This sheet is stacked to make the 18 mm high core of a brushless motor with an outer rotor. Sizes are from the motor's axis.

- Inside: the core is bonded on a round seat of 78 mm diameter. At 180 degrees the seat has a round notch, radius 2.6 mm, centred at 40.5 mm. The core must still be held there if the bond fails, at 9 N m.
- Outside: 42 magnets turn with their faces at radius 50.4 mm.
- The core carries 36 coils, one to a tooth, at 10 degree steps. Each has 14 turns of 0.9 mm wire, kept 0.2 mm off the steel.
- Flux is 0.079 mWb a pole, reversing at up to 1,400 Hz.
- 200,000 cores a year.

At 1,400 Hz eddy currents decide the thickness. Their loss goes with its square, so 0.2 mm sheet loses a third of what 0.35 mm would; 90 sheets make the 18 mm. The material is electrical steel, listed as M270-35A but bought as NO20 at this thickness, and 18 million sheets a year call for a progressive die.

The outside is 100 mm, which leaves a 0.4 mm air gap. A tooth 2.6 mm wide carries 0.079 mWb at 1.7 T. The yoke is 1.4 mm deep at its thinnest and takes half of that flux at about 1.6 T. Each tooth ends in a shoe 6.6 mm wide to gather flux; the 2 mm left between shoes lets the 0.9 mm wire through.

The bore is 78.1 mm, for 0.05 mm of glue all round. A round tab of 1.1 mm radius stands 0.65 mm into the bore. It lines the sheets up and lies in the seat's notch, where it stops the core turning if the glue lets go.

CAD program (build123d, mm):

```python
"""Lamination."""

from math import cos, radians, sin
from build123d import *

STATOR_D = 100
TEETH = 36
SHEET = 0.2
TOOTH_PITCH = 360 / TEETH
TOOTH_W, YOKE_R, SHOE_R, SHOE_W, SHOE_TIP = 2.6, 40.5, 48.9, 6.6, 0.6
CORE_SEAT_D, CORE_GLUE = 78, 0.05  # bonded
KEY_AT, KEY_ANGLE, KEY_R = 39.5, 178.5, 1.1  # a tab in the bore registers the sheets and lies in the seat's notch


def polar(r, angle, z=0):
    return Vector(r * cos(radians(angle)), r * sin(radians(angle)), z)


def slot_outline():
    """One slot, centred on +x, from the yoke out through its opening."""
    side = [(YOKE_R, TOOTH_W / 2), (SHOE_R, TOOTH_W / 2), (STATOR_D / 2 - SHOE_TIP - 0.1, SHOE_W / 2), (STATOR_D / 2 + 1, SHOE_W / 2)]
    side = [Vector(p).rotate(Axis.Z, -TOOTH_PITCH / 2) for p in side]
    return [(p.X, p.Y) for p in side] + [(p.X, -p.Y) for p in reversed(side)]


def core_bore():
    with BuildSketch() as bore:
        Circle(CORE_SEAT_D / 2 + CORE_GLUE)
        with Locations(polar(KEY_AT, KEY_ANGLE)):
            Circle(KEY_R, mode=Mode.SUBTRACT)
    return bore.sketch


with BuildPart() as sheet:
    with BuildSketch():
        Circle(STATOR_D / 2)
        add(core_bore(), mode=Mode.SUBTRACT)
        with PolarLocations(0, TEETH, TOOTH_PITCH / 2):
            Polygon(*slot_outline(), align=None, mode=Mode.SUBTRACT)
    extrude(amount=SHEET)

result = sheet.part
```
